Floor of the welded frame of a 280 kg warehouse robot; 200 a year; wet cleaning. Datum: body centre, y forward, z from this part's underside.

- Body: 775 × 560, R1750 ends with 6° flats, R15 corners; covers 1.2 thick.
- Covers' M4 screws, both sides: z 21; y −330, ±110, 181, 203, 330.
- Wheels and gearmotors need |x| > 120, |y| < 82 open, also sideways; inner corners may be R15.
- Casters sweep R80 at (±180, ±270); front ones sway ±8 in y.
- Welded 3 mm uprights have tabs 30 long at (±60, 217.5), (±200, 93.5), (±101.5, ±140), the last along y; 12 long at (±105, −217.5), (±258, −217.5).
- M5 from below: (±146, −363), (±252, −345), (±262, −228).
- M5 from above: (±80, 292), (±80, 340); into threads beneath: (±146, 366), (±252, 345), (±262, 218).
- M6: (±26, −305); into threads beneath, pulling 640 N upward: (±234, −110), (±254, −110).
- Screwdriver access: (±28, 300), (±28, 356).
- Battery tray, 180 × 318, lies on this floor, centred at (0, −70).

Nearly everything bolts or welds to this floor, so I want one sheet whose holes all come from the same laser program. It is 3 mm 304 stainless, which stands wet cleaning without paint.

Both sides fold up into sills 30 mm high. They stiffen the long edges, lie against the side covers and take their screws. The sills are cut away for 86 mm each side of the axle, so that a wheel can slide out.

The caster openings have a radius of 83 mm, 3 more than the sweep, and the front pair is lengthened by 8 mm each way. Slots are 0.3 mm larger than the uprights' tabs, so the frame locates itself for welding.

Three millimetres is too thin for good threads. Screws that end here get clinch nuts; those with threads beneath get clearance holes. The bow-ended outline stays 1.5 mm inside the covers. Openings 12 mm across let the screwdriver through. There is also a window in the middle of the floor, 110 × 260 mm, which saves 0.7 kg; the battery tray covers it. Cut edges are broken 0.3 mm for hands.

CAD program (CadQuery, mm):

```python
"""Base pan."""

import math
import cadquery as cq

LENGTH = 775
WIDTH = 560
BOW_R, BOW_ANGLE = 1750, 6  # each end is an arc between two tangent flats
COVER_T = 1.2
COVER_LOW = 35
COVER_X = WIDTH / 2 - COVER_T  # inner face of the covers
SEAM_Y = 192
EDGE_BREAK = 0.3  # on the cut edges that a hand meets
BUMPER_BOLTS = [(146, 363), (252, 345), (262, 228)]
GUARD_BOLTS = [(146, 366), (252, 345), (262, 218)]
PAN_T, PAN_Z, PAN_INSET, SILL_H, SILL_Y = 3, COVER_LOW, COVER_T + 1.5, 30, 352
TAB_L = 30
TAB_PLAY = 0.3
BULKHEAD_T = 3
BULKHEAD_Y = 216
LEG_TAB_L = 12
LEG_TAB_XS = (105, 258)
COLUMN_TAB_X = 60
WALL_T = 3
WALL_X = 100
WALL_TAB_Y = 140
CROSS_Y = 92
CROSS_TAB_X = 200
WELL_X, WELL_Y = 118, 86  # open through the sill, so that a wheel slides off sideways
COVER_BOLT_EDGE, END_BOLT_Y = 11, 330
SILL_BOLT_Y, SILL_BOLT_Z = 110, 56
CASTER_X = 180
CASTER_Y = 270
CASTER_ROOM = 83
CASTER_SWAY = 8
STOP_Y = -110
BRACKET_BOLT_XS = (234, 254)
BATTERY = (140, 310, 145)
BATTERY_Y = -70
DRAWER_BOLTS = [(-26, -305), (26, -305)]
STAND_Y = 316
STAND_BOLTS = (160, 48)
DRIVER_HOLE = 12
SCANNER_Y = 328
SCANNER_BOLTS = 56
CLEAR = {3: 3.4, 4: 4.5, 5: 5.5, 6: 6.6, 8: 9}
CLINCH = {4: (5.4, 7.9, 2), 5: (6.4, 8.7, 2), 6: (8.7, 11, 4)}  # shank, body, height
BOTH = (-1, 1)


def quarters(*points):
    """Each point in all four quarters of the plan."""
    return [(i * x, j * y) for j in BOTH for i in BOTH for x, y in points]


def abreast(*points):
    """Each point on the right and on the left."""
    return [(i * x, y) for i in (1, -1) for x, y in points]


def grid(across, along):
    return quarters((across / 2, along / 2))


def bolted(at, bolts):
    return [(at[0] + x, at[1] + y) for x, y in bolts]


def bow(x, inset=0):
    """y of the front face at x, on one of its flats."""
    angle, radius = math.radians(BOW_ANGLE), BOW_R - inset
    return LENGTH / 2 - BOW_R + radius * math.cos(angle) - (abs(x) - radius * math.sin(angle)) * math.tan(angle)


def floor_plate(inset, side):
    """A sheet whose sides are folded beyond x = side; its corners are cut back past the ends of the folds."""
    edge, tangent = WIDTH / 2 - inset, (BOW_R - inset) * math.sin(math.radians(BOW_ANGLE))
    edge_y, tangent_y, end_y = bow(edge, inset), bow(tangent, inset), LENGTH / 2 - inset
    bounds = (
        cq.Workplane("XY")
        .box(2 * side, 2 * (SILL_Y + 40), PAN_T, centered=(True, True, False))
        .edges("|Z")
        .chamfer(40)
    )
    return (
        cq.Workplane("XY")
        .moveTo(-edge, edge_y)
        .lineTo(-tangent, tangent_y)
        .threePointArc((0, end_y), (tangent, tangent_y))
        .lineTo(edge, edge_y)
        .lineTo(edge, -edge_y)
        .lineTo(tangent, -tangent_y)
        .threePointArc((0, -end_y), (-tangent, -tangent_y))
        .lineTo(-edge, -edge_y)
        .close()
        .extrude(PAN_T)
        .intersect(bounds)
    )


def is_cut_edge(edge):
    """Whether an edge bounds the sheet's outline or an opening, rather than crossing its thickness or following a bend."""
    center = edge.Center()
    along_bend = abs(abs(center.x) - (COVER_X - 2 * PAN_T)) < 0.01 or abs(center.z - 2 * PAN_T) < 0.01
    return edge.Length() > 1.05 * PAN_T and not along_bend


SEAM_IN, SEAM_OUT = SEAM_Y - COVER_BOLT_EDGE, SEAM_Y + COVER_BOLT_EDGE
SILL_NUTS = [(y, SILL_BOLT_Z) for y in (SEAM_OUT, END_BOLT_Y, -END_BOLT_Y, -SILL_BOLT_Y, SILL_BOLT_Y, SEAM_IN)]
REAR_BUMPER_BOLTS = abreast(*[(x, -y) for x, y in BUMPER_BOLTS])
BRACKET_BOLTS = abreast(*[(x, STOP_Y) for x in BRACKET_BOLT_XS])

# floor with a folded sill on each side
sills = (
    cq.Workplane("XY")
    .box(2 * COVER_X, 2 * SILL_Y, SILL_H, centered=(True, True, False))
    .edges("|Y and <Z")
    .fillet(2 * PAN_T)
)
between_sills = (
    cq.Workplane("XY", origin=(0, 0, PAN_T))
    .box(2 * (COVER_X - PAN_T), 2 * SILL_Y, SILL_H, centered=(True, True, False))
    .edges("|Y and <Z")
    .fillet(PAN_T)
)
pan = floor_plate(PAN_INSET, COVER_X - 4 * PAN_T).union(sills.cut(between_sills))

# wheel wells and battery opening
openings = (
    cq.Sketch()
    .push(abreast((WELL_X + WIDTH / 2, 0)))
    .rect(WIDTH, 2 * WELL_Y)
    .reset()
    .push([(0, BATTERY_Y)])
    .rect(BATTERY[0] - 30, BATTERY[1] - 50)
    .reset()
    .vertices()
    .fillet(15)
)
pan = pan.cut(cq.Workplane("XY").placeSketch(openings).extrude(SILL_H))

# casters, tabs and driver holes
pan = (
    pan.pushPoints(abreast((CASTER_X, -CASTER_Y)))
    .circle(CASTER_ROOM)
    .pushPoints(abreast((CASTER_X, CASTER_Y)))
    .slot2D(2 * CASTER_SWAY + 2 * CASTER_ROOM, 2 * CASTER_ROOM, 90)
    .pushPoints(abreast((COLUMN_TAB_X, BULKHEAD_Y + BULKHEAD_T / 2), (CROSS_TAB_X, CROSS_Y + PAN_T / 2)))
    .rect(TAB_L + TAB_PLAY, BULKHEAD_T + TAB_PLAY)
    .pushPoints(abreast(*[(x, -BULKHEAD_Y - BULKHEAD_T / 2) for x in LEG_TAB_XS]))
    .rect(LEG_TAB_L + TAB_PLAY, BULKHEAD_T + TAB_PLAY)
    .pushPoints(quarters((WALL_X + WALL_T / 2, WALL_TAB_Y)))
    .rect(WALL_T + TAB_PLAY, TAB_L + TAB_PLAY)
    .pushPoints(bolted((0, SCANNER_Y), grid(SCANNER_BOLTS, SCANNER_BOLTS)))  # for the driver of the scanner's screws
    .circle(DRIVER_HOLE / 2)
    .cutBlind(PAN_T)
)
pan = pan.edges().filter(is_cut_edge).chamfer(EDGE_BREAK)

# Holes for screws and clinch nuts stay square.
pan = (
    pan.pushPoints(BRACKET_BOLTS)
    .circle(CLEAR[6] / 2)
    .pushPoints(DRAWER_BOLTS)
    .circle(CLINCH[6][0] / 2)
    .pushPoints(REAR_BUMPER_BOLTS + bolted((0, STAND_Y), grid(*STAND_BOLTS)))
    .circle(CLINCH[5][0] / 2)
    .pushPoints(abreast(*GUARD_BOLTS))
    .circle(CLEAR[5] / 2)
    .cutBlind(PAN_T)
)
sill_holes = (
    cq.Workplane("YZ")
    .pushPoints([(y, z - PAN_Z) for y, z in SILL_NUTS])
    .circle(CLINCH[4][0] / 2)
    .extrude(WIDTH, both=True)
)

result = pan.cut(sill_holes)
```
